This panel closes the left side of a bin shed and keeps that side from leaning. It fits between two 25 mm square posts whose facing sides are 725 mm apart. Each post has three M5 threaded inserts on its centre line, 12.5 mm in from the shed's outer face, at 134, 554 and 974 mm above the ground; their heads stand 1 mm proud. A rail crosses at 1,075 mm. The bin passes between the posts, so nothing may stand further in than their 25 mm. The panel must give at least 300 cm² of ventilation and resist a 38 N push along the top, in rain and frost. The yearly need is 3,000.

Galvanised sheet 0.5 mm thick, bought already painted, is punched and folded into a tray. There is no coat afterwards, so nothing is welded: the lips lap at the corners and take a rivet each.

The tray is 723 mm wide, to lie on the insert heads, and 1,040 mm high. It ends 1 mm under the rail and 34 mm above the ground, where air comes in. Its flanges are 22 mm deep, and with the skin set 1 mm in they stay within the posts. An 8 mm lip stiffens each flange's free edge.

Eight slots of 380 x 12 mm give 365 cm². They are staggered, with about 90 mm of solid sheet between rows.

The push asks little of the screws: 38 N × 1.075 m / 0.75 m, shared by three, is 18 N each.

CAD program (CadQuery, mm):

```python
"""Left panel. The origin is the middle of the skin's outside, 554 mm above the ground; x points to the rear, y up and z into the shed."""

import cadquery as cq

DEPTH = 775
TUBE = 25
CLEAR = {4: 4.5, 5: 5.5, 6: 6.6, 10: 10.5}
RIVNUT_HEAD = {5: 1, 6: 1.5}
RIVET_HOLE = 3.3
T = 0.5
LAP_PLAY = 0.3  # between the lips that lap at each corner
LIP, LIP_RIVET, CORNER_R = 8, 4.7, 2
RELIEF = LIP + 1  # the ends of the last two folds are slit, so that the brake's punch passes between the lips
PANEL_DEEP, PANEL_SET_IN = 22, 1
SCREW_DEEP = TUBE / 2 - PANEL_SET_IN
SLOT_W, SLOT_PITCH, SLOT_ROWS = 12, 102.5, 8
POST_AND_NUT = TUBE + RIVNUT_HEAD[5]  # the flanges lie on the heads of the rivet nuts
SIDE_W, SIDE_H, SIDE_SLOT, SIDE_STAGGER = DEPTH - 2 * POST_AND_NUT, 1040, 380, 100
SIDE_SCREWS = (-420, 0, 420)


def flange(plane, edge, length, top, t):
    """Folded up at that edge of a skin, with a lip that turns inward."""
    bend = 2 * t
    return (
        cq.Workplane(plane)
        .moveTo(edge - 4 * t, 0)
        .lineTo(edge - bend, 0)
        .tangentArcPoint((edge, bend), relative=False)
        .lineTo(edge, top - bend)
        .tangentArcPoint((edge - bend, top), relative=False)
        .lineTo(edge - LIP, top)
        .lineTo(edge - LIP, top - t)
        .lineTo(edge - bend, top - t)
        .tangentArcPoint((edge - t, top - bend), relative=False)
        .lineTo(edge - t, bend)
        .tangentArcPoint((edge - bend, t), relative=False)
        .lineTo(edge - 4 * t, t)
        .close()
        .extrude(length / 2, both=True)
    )


def tray(w, h, deep, t=T):
    """A skin with four flanges. The lips of the y flanges lie under those of the x flanges."""
    bend = 2 * t
    x_flange = flange("XZ", w / 2, h - 2 * bend, deep, t)
    y_flange = flange("YZ", h / 2, w - 2 * bend, deep - t - LAP_PLAY, t)
    reliefs = (
        cq.Workplane("XY", origin=(0, 0, t))
        .rarray(w - bend, h - RELIEF - 2 * bend, 2, 2)
        .box(bend, RELIEF, bend)
    )
    return (
        cq.Workplane("XY")
        .box(w - 2 * bend, h - 2 * bend, t, centered=(True, True, False))
        .union(x_flange)
        .union(y_flange)
        .union(x_flange.mirror("YZ"))
        .union(y_flange.mirror("XZ"))
        .cut(reliefs)
    )


def slots(stagger):
    """The middles of the vent slots, from the top; the top one is shifted by stagger."""
    return [(stagger * (-1) ** row, ((SLOT_ROWS - 1) / 2 - row) * SLOT_PITCH) for row in range(SLOT_ROWS)]


hand = -1

vents = (
    cq.Workplane("XY")
    .pushPoints(slots(hand * SIDE_STAGGER))
    .box(SIDE_SLOT, SLOT_W, T, centered=(True, True, False))
    .edges("|Z")
    .fillet(CORNER_R)
)
screw_holes = (
    cq.Workplane("YZ")
    .pushPoints([(y, SCREW_DEEP) for y in SIDE_SCREWS])
    .circle(CLEAR[5] / 2)
    .extrude(SIDE_W, both=True)
)
rivet_holes = (
    cq.Workplane("XY", origin=(0, 0, PANEL_DEEP))
    .rarray(SIDE_W - 2 * LIP_RIVET, SIDE_H - 2 * LIP_RIVET, 2, 2)
    .circle(RIVET_HOLE / 2)
    .extrude(-3 * T)
)

panel = tray(SIDE_W, SIDE_H, PANEL_DEEP).cut(vents).cut(screw_holes).cut(rivet_holes)

result = panel
```
